The bent neck of a robot's torch must go back at the same angle each time it's changed. A ring fixed to the neck does this, and also lets a nut pull the neck home.

Datum: the torch body's end face, which the ring meets.

- Neck: copper tube, 15.875 mm, reaching 13 mm into the body. It is bent after the ring is fixed, together with a steel jacket that slides on while it is straight.
- Body: 21.5 mm across at the face, with a bore of 15.9 mm for the neck and one radial slot 6 mm wide and 3.5 mm deep.
- Nut: bore 22.5 mm round the ring, with a shoulder of 19.5 mm bore that pulls on its underside. The ring may be 5 to 8 mm long below the face.
- The wire's tip lies 84 mm off the neck's axis. It may shift by ±0.1 mm at a change.
- 300 A crosses the face. The neck gets hot, and must stay hard here, as it is bent by any push on the torch.

1,000 a year, plus spare necks.

The ring is turned from brass bar, which conducts well and takes solder. It is 22 mm across, so the nut clears it by 0.25 mm and still has a shoulder to pull on, and 6 mm long.

Its upper face is milled down by 3 mm, except for one tooth. Being cut from the solid, the tooth can't work loose as a pin might. It is 5.98 mm wide in the 6 mm slot, which gives 0.01 mm of play each side, and the neck has 0.0125 mm more in the body's bore. At the slot's outer end, 10.3 mm from the axis, the two let the wire's tip move 0.18 mm each way, which is more than the 0.1 mm allowed. So the neck must be held turned the way the nut tightens until the nut is tight: the play then falls to the same side at each change. At 3 mm high the tooth stays off the slot's floor, so the flat faces touch and pass the current.

The ring is joined with tin-silver solder while the neck is straight. The neck is then bent in a jig that has the body's bore and slot, with the tooth turned against the same side as in the torch, and this squares the bend to the tooth. Brazing would be stronger, but its heat would soften the tube just where it is bent hardest. A small flare in the bore's lower edge feeds the solder in. A bore of 15.9 mm, like the body's, would leave only 0.0125 mm a side, and solder needs 0.05 to 0.1 mm to run in. So the ring's bore is 16 mm, for 0.06 mm a side. The ring is then loose enough to tilt by 1° on the neck, and would meet the body at one edge only. So it must be soldered lying flat on the face of a jig, with the neck's end in the jig's 15.9 mm bore.

CAD program (CadQuery, mm):

```python
"""Neck collar. The torch body's end face, which the ring meets, lies at z = -95, with the body above it."""

import cadquery as cq

COLLAR_BORE = 16  # leaves 0.06 a side round the neck for the solder
NECK_KEY, NECK_KEY_H, COLLAR_Z = 6, 3, (-101, -95)  # the tooth that indexes the bent neck
NECK_TOOTH = NECK_KEY - 0.02

low, top, half = COLLAR_Z[0], COLLAR_Z[1] + NECK_KEY_H, NECK_TOOTH / 2

collar = (
    cq.Workplane("XY", origin=(0, 0, low))
    .circle(22 / 2)
    .circle(COLLAR_BORE / 2)
    .extrude(top - low)
    .faces("<Z")
    .edges(cq.selectors.RadiusNthSelector(1))
    .chamfer(0.2)
    .faces("<Z")
    .edges(cq.selectors.RadiusNthSelector(0))
    .chamfer(0.3)
)

around_tooth = (
    cq.Workplane("XY", origin=(0, 0, COLLAR_Z[1]))
    .polyline([(-12, -12), (12, -12), (12, 12), (half, 12), (half, 0), (-half, 0), (-half, 12), (-12, 12)])
    .close()
    .extrude(NECK_KEY_H)
)

result = collar.cut(around_tooth)
```
